- Removable top of the hull of a wheeled inspection robot; the hull must meet IP67.
- Datum: centre of the hull's top; x to the left, y to the rear, in mm.
- Rests on a foam seal over a frame of 20 mm bars, with middles at x ±130 and y ±275.2. M5 threads at x ±130, y ±60, ±162, ±264, and at (±58, ±275.2). The hull is 289.5 wide; its end plates stand 570.5 apart.
- Carrying grips use the threads at y ±60.
- A mapping tower, 168 square, stands at (0, −167) on four M5 screws at ±73 from its centre. A knock pulls its front two up with 174 N each.
- A service opening of 160 × 120 at (0, 30), under a cover with eight M5 screws at x 0, ±91 and y −41, 30, 101.
- M16 socket at (−45, −65); 22 mm stop button at (0, 240).
- Twelve a year.

The deck must stay stiff between its screws, so that the foam stays squeezed, and must hold the tower. I laser-cut it from 4.76 mm 6061 plate; every opening is then one flat cut, with no tooling.

The tower's front screws pull the deck up 38 mm from the nearest frame screws: 174 × 38 = 6.6 N m. Over a strip 100 mm wide that is 6,600 / 378 = 17 MPa, far below yield.

Tower and cover need threads that don't leak. Twelve 7 mm holes take closed press-in nuts from below. The grips' screws pass straight through into the bars, so the robot's weight never hangs on the deck.

The plate is 569.7 mm long, which leaves 0.4 mm at each end plate. The service opening has 8 mm corners. The four end holes are countersunk after cutting.

CAD program (OpenSCAD, mm):

```openscad
// Deck, with openings for the hatch, the tower's socket and the stop button. Its underside, which lies on the foam, is at z = 0

$fn = 96;
eps = 0.01;

PLATE = 4.76;
CLEAR = 5.5;  // M5
SINK_D = 11.2;  // head of ISO 10642, M5
BLIND_NUT_SEAT = 7;
HULL_L = 580;  // over the end plates
BAR = 20;
BAR_X = 130;
INNER_W = 2 * BAR_X + BAR;
INNER_L = HULL_L - 2 * PLATE;
HULL_W = INNER_W + 2 * PLATE;
SEAM = 0.2;  // half the deck's gap at each end plate; the gap stays open, so that the deck lifts off
SKIN_L = INNER_L - 2 * SEAM;
END_BAR_Y = (INNER_L - BAR) / 2;
LID_PITCH = 102;
GRIP_PITCH = 120;
LID_Y = [for (s = [-1, 1], k = [0:2]) s * (GRIP_PITCH / 2 + k * LID_PITCH)];
CROSS_LID_X = 58;
RAIL_LID_HOLES = [for (x = [-BAR_X, BAR_X], y = LID_Y) [x, y]];
CROSS_LID_HOLES = [for (x = [-CROSS_LID_X, CROSS_LID_X], y = [-END_BAR_Y, END_BAR_Y]) [x, y]];
// over the fuses and the plugs
HATCH_Y = 30;
HATCH_OPENING = [160, 120];
HATCH_CORNER = 8;
HATCH_FLANGE = 18;
HATCH_EDGE = 7;
HATCH_SIZE = [for (side = HATCH_OPENING) side + 2 * HATCH_FLANGE];
HATCH_HOLES = [
    for (s = [-1:1], t = [-1:1])
        if (s != 0 || t != 0)
            [s * (HATCH_SIZE[0] / 2 - HATCH_EDGE), t * (HATCH_SIZE[1] / 2 - HATCH_EDGE)]
];
TOWER_Y = -167;
TOWER_HOLES = [for (x = [-73, 73], y = [-73, 73]) [x, y]];
DECK_SOCKET_AT = [-45, -65];  // between tower and hatch
SWITCH_HOLE = 22.3;
SOCKET_HOLE = 16.3;
STOP_AT = [0, 240];  // on top of the deck

// Round holes, to cut from a profile.
module holes(diameter, points) {
    for (p = points)
        translate(p) circle(d = diameter);
}

module rounded_rectangle(size, r) {
    offset(r = r)
        square([size[0] - 2 * r, size[1] - 2 * r], center = true);
}

// 90 degree countersink, its rim at z = 0.
module countersink() {
    depth = (SINK_D - CLEAR) / 2;
    translate([0, 0, -depth])
        cylinder(h = depth + eps, r1 = CLEAR / 2, r2 = SINK_D / 2 + eps);
}

module deck() {
    difference() {
        linear_extrude(PLATE)
            difference() {
                square([HULL_W, SKIN_L - 2 * SEAM], center = true);
                holes(CLEAR, RAIL_LID_HOLES);
                holes(CLEAR, CROSS_LID_HOLES);
                translate([0, TOWER_Y]) holes(BLIND_NUT_SEAT, TOWER_HOLES);
                translate([0, HATCH_Y]) holes(BLIND_NUT_SEAT, HATCH_HOLES);
                holes(SOCKET_HOLE, [DECK_SOCKET_AT]);
                holes(SWITCH_HOLE, [STOP_AT]);
                translate([0, HATCH_Y])
                    rounded_rectangle(HATCH_OPENING, HATCH_CORNER);
            }
        for (p = CROSS_LID_HOLES)
            translate([p[0], p[1], PLATE]) countersink();
    }
}

deck();
```
